Two safety scanners look out through a slot round a mobile robot's base. Behind the slot, a wall must hide and protect the electronics. Two identical pieces, one turned by half a turn, close all four sides, so 100 are needed a year.

Datum: base centre, on the steel floor plate they stand on.
- The top plate's underside is 82.8 mm up.
- One scanner hangs at (-252, 377), with a body of 26 mm radius. It needs a free view of 270°, along both adjoining sides of the base.
- Electronics fill the space within x ±220 and y ±335, except for the corners beside the scanners.
- Leads with 12 mm grommets pass at x ±120, 60 mm up, through the end wall at negative y. Another serves the scanner, near its top.
- Lamp leads of 2.5 mm cross the long side at floor level, at y ±180.

The wall carries no load.

With no load to carry, the wall only has to stand up straight. I bend it from 1.9 mm DC01 and stitch-weld its lower edge to the floor.

Seen from above, the strip runs across the end at y = -360, turns 90°, follows the side at x = -238, and finishes with a 45° facet. A square corner there would stand 22 mm from the scanner's axis, inside its 26 mm body. The facet passes 52 mm from the axis. The two straight walls stay 13 and 16 mm inside it, so the scanner sees along both sides.

A second piece, turned round, begins 2 mm from where this one ends, so one drawing closes the ring.

The height is 80 mm, which leaves 2.8 mm under the top plate for its removal. Three 12 mm holes take the grommets, one of them in the facet facing the scanner. Two notches 8 mm wide and high pass the lamp leads. All openings are cut before bending.

The model, in CadQuery:

```python
"""Slot liner."""

import math

import cadquery as cq

SHEET = 1.9
MID_TOP = 216.5  # top of the steel floor plate; this and EYE_Z are heights above the ground
EYE_X = 120
EYE_Z = 277
SIDE_LAMP_Y = 180
LINER_H, LINER_X, LINER_Y, LINER_CUT = 80, 238, 360, 44
LEAD_HOLE = 12
SIDES = (1, -1)
BEND = 2  # inner radius of the bends

x, y, c = LINER_X, LINER_Y, LINER_CUT
h = SHEET / 2
k = h * math.tan(math.radians(22.5))  # mitre of the 45 degree bend
d = h / math.sqrt(2)  # square end of the slanted wall

outer = [(x - c - 2, -y - h), (-x - h, -y - h), (-x - h, y - c + k), (c - x - d, y + d)]
inner = [(x - c - 2, -y + h), (-x + h, -y + h), (-x + h, y - c - k), (c - x + d, y - d)]


def corners(side):
    """The upright edges at the two bends of one side of the sheet."""
    a, b = [cq.selectors.NearestToPointSelector((px, py, LINER_H / 2)) for px, py in side[1:3]]
    return a + b


liner = (
    cq.Workplane("XY")
    .polyline(outer + inner[::-1])
    .close()
    .extrude(LINER_H)
    .edges(corners(inner))
    .fillet(BEND)
    .edges(corners(outer))
    .fillet(BEND + SHEET)
)

# the hole of the scanner's lead, and of the two leads through the end wall
scanner_lead = (
    cq.Workplane(cq.Plane(origin=(c / 2 - x, y - c / 2, LINER_H - 16), xDir=(1, 1, 0), normal=(-1, 1, 0)))
    .circle(LEAD_HOLE / 2)
    .extrude(SHEET + 1, both=True)
)
end_leads = (
    cq.Workplane("XZ", origin=(0, -y, EYE_Z - MID_TOP))
    .pushPoints([(s * EYE_X, 0) for s in SIDES])
    .circle(LEAD_HOLE / 2)
    .extrude(SHEET + 1, both=True)
)

# notches for the side lamps' leads
notches = (
    cq.Workplane("XY")
    .pushPoints([(-x, s * SIDE_LAMP_Y) for s in SIDES])
    .box(4, 8, 8, centered=(True, True, False))
)

result = liner.cut(scanner_lead).cut(end_leads).cut(notches)
```
